- Passes the blow of a robot's overrunning base turn to a crush tube.
- Heights are from the bracket's seat, lengths from the middle of its slot.
- T-slot: floor at 28 mm, 72 mm wide up to 46 mm, then 51 mm wide.
- A finger on the turning column strikes it from either side, 125 to 153 mm up. It swings about an axis 335 mm from the slot's middle line, and its flanks taper by 13° each. So they lean about 6° to the dog's face, one way when the tube is met and the other way when it is crushed.
- At ±118 mm stands a crush tube, 50 mm across, axis 90 mm up. The dog must meet it after 88 mm of travel and then crush it by 70 mm.
- End plates stand at ±218 mm, with their lower edges 42 mm up.
- Force: 210 kN while the tube folds. The dog must survive and be used again.
- It slides by hand, with dust about.
- 400 a year.

The finger strikes about 47 mm above the tube's axis, so the blow also tips the dog: 210 kN × 0.047 m = 9.9 kN m. A long foot under the slot's lips takes this. It is 110 mm long, which leaves 218 − 158 − 55 = 5 mm to the end plate with the tube fully crushed.

The body is 60 mm long, so it meets the tube after 88 mm, and it covers the tube's whole end. Above it a horn 50 mm wide rises to 152 mm. It is 38 mm thick at its root. From 123 mm up, just below the finger, both struck faces are bevelled by 8° from a ridge along their middle line. The horn is 37 mm thick there, and 30 mm at each edge.

With flat faces 30 mm apart, the finger's leaning flank would first bear on one edge, 25 mm off the middle, and twist the horn by 210 kN × 0.025 m = 5.3 kN m. That is about 490 MPa of shear, where tempered 42CrMo4, 70 mm thick, yields at about 320 MPa. The bevels lean further than the flank, so the finger bears on the ridge. It presses the ridge flat over some 6 mm, which keeps the blow within about 3 mm of the middle: 0.6 kN m of twist, or about 50 MPa.

The foot of the bevels is the weakest place. There the blow bends the horn by 210 kN × 0.014 m = 2.9 kN m, or about 340 MPa. Plain structural steel of this thickness would be past its yield, so I use tempered 42CrMo4, which yields at 550 MPa.

The profile is flame-cut from plate and milled all over. The flanks are then cut back from 70 to 50 mm above the foot, which leaves 0.5 mm of play on each side of the slot's mouth and under its lips. The bevels come last, from a cutter with 2 mm corners, so that their foot is no sharp notch.

The part in build123d (millimetres):

```python
"""Stop dog. Y is the height above the bracket's seat, and X runs along the slot from its middle."""

import math
from build123d import *

SLIP = 0.06  # gap drawn between the foot and the slot's floor
WAYS = {"+X": (1, 0, 0), "-X": (-1, 0, 0), "+Y": (0, 1, 0), "-Y": (0, -1, 0), "+Z": (0, 0, 1), "-Z": (0, 0, -1)}


def facing(way, x=0, y=0, z=0):
    """The plane through a point that looks along an axis."""
    return Plane((x, y, z), (0, 1, 0) if "X" in way else (1, 0, 0), WAYS[way])


def grid(width, height, *more):
    return [(u * width / 2, v * height / 2, *more) for u, v in ((1, 1), (-1, 1), (-1, -1), (1, -1))]


STOP_FLOOR = 28
STOP_LIP = (46, 64)
STOP_H = 122
DOG_L, DOG_W, DOG_FOOT, DOG_PLAY = 60, 50, (110, 70), 0.5
DOG_SIDE = [(DOG_FOOT[0] / 2, STOP_FLOOR + SLIP, 2), (DOG_FOOT[0] / 2, 55, 3), (DOG_L / 2, 55, 9), (DOG_L / 2, 116, 1), (19, 118, 9), (19, 152, 5)]
HORN_RIDGE, HORN_BEVEL, BEVEL_FOOT = 37, math.tan(math.radians(8)), 123  # thickness along the horn's middle line, slope of its struck faces, and where they begin


def rounded(corners):
    """A face through corners (u, v) or (u, v, radius); a negative radius is a chamfer."""
    points = [Vector(*corner[:2]) for corner in corners]
    runs = []
    for k, corner in enumerate(corners):
        here = points[k]
        if len(corner) == 2:
            runs.append([here])
            continue
        back, on = (points[k - 1] - here).normalized(), (points[(k + 1) % len(points)] - here).normalized()
        if corner[2] < 0:
            runs.append([here - back * corner[2], here - on * corner[2]])
            continue
        half = math.radians(back.get_angle(on)) / 2
        reach = corner[2] / math.tan(half)
        runs.append([here + back * reach, here + (back + on).normalized() * corner[2] * (1 / math.sin(half) - 1), here + on * reach])
    edges = []
    for run, following in zip(runs, runs[1:] + runs[:1]):
        if len(run) > 1:
            edges.append(Edge.make_three_point_arc(*run) if len(run) == 3 else Edge.make_line(*run))
        edges.append(Edge.make_line(run[-1], following[0]))
    return Face(Wire(edges))


def prism(corners, z0, z1, plane=Plane.XY):
    return Solid.extrude(plane.offset(z0) * rounded(corners), plane.z_dir * (z1 - z0))


def cut(*tools):
    add([solid for tool in tools for solid in (tool if isinstance(tool, (list, tuple)) else [tool])], clean=False, mode=Mode.SUBTRACT)


DOG_OUTLINE = DOG_SIDE + [(-x, y, r) for x, y, r in reversed(DOG_SIDE)]
DOG_FLANKS = [facing(way, 0, STOP_LIP[0] - DOG_PLAY + STOP_H / 2, side * DOG_W / 2) for way, side in (("+Z", 1), ("-Z", -1))]
# what lies past the two bevels of a struck face; their foot is drawn sharp, and the cutter leaves a radius of 2 there
BEVEL_EDGE = HORN_RIDGE / 2 - DOG_W * HORN_BEVEL
BEVEL_ROOM = [(0, HORN_RIDGE / 2), (DOG_W, BEVEL_EDGE), (DOG_W, DOG_L), (-DOG_W, DOG_L), (-DOG_W, BEVEL_EDGE)]
HORN_FACES = [Plane((0, BEVEL_FOOT, 0), (0, 0, side), WAYS["+Y"]) for side in (1, -1)]

with BuildPart() as dog:
    with BuildSketch():
        add(rounded(DOG_OUTLINE))
    extrude(amount=DOG_FOOT[1] / 2, both=True)
    cut([prism(grid(2 * DOG_FOOT[0], STOP_H), 0, DOG_W, flank) for flank in DOG_FLANKS])
    cut([prism(BEVEL_ROOM, 0, DOG_W, face) for face in HORN_FACES])

result = dog.part
```
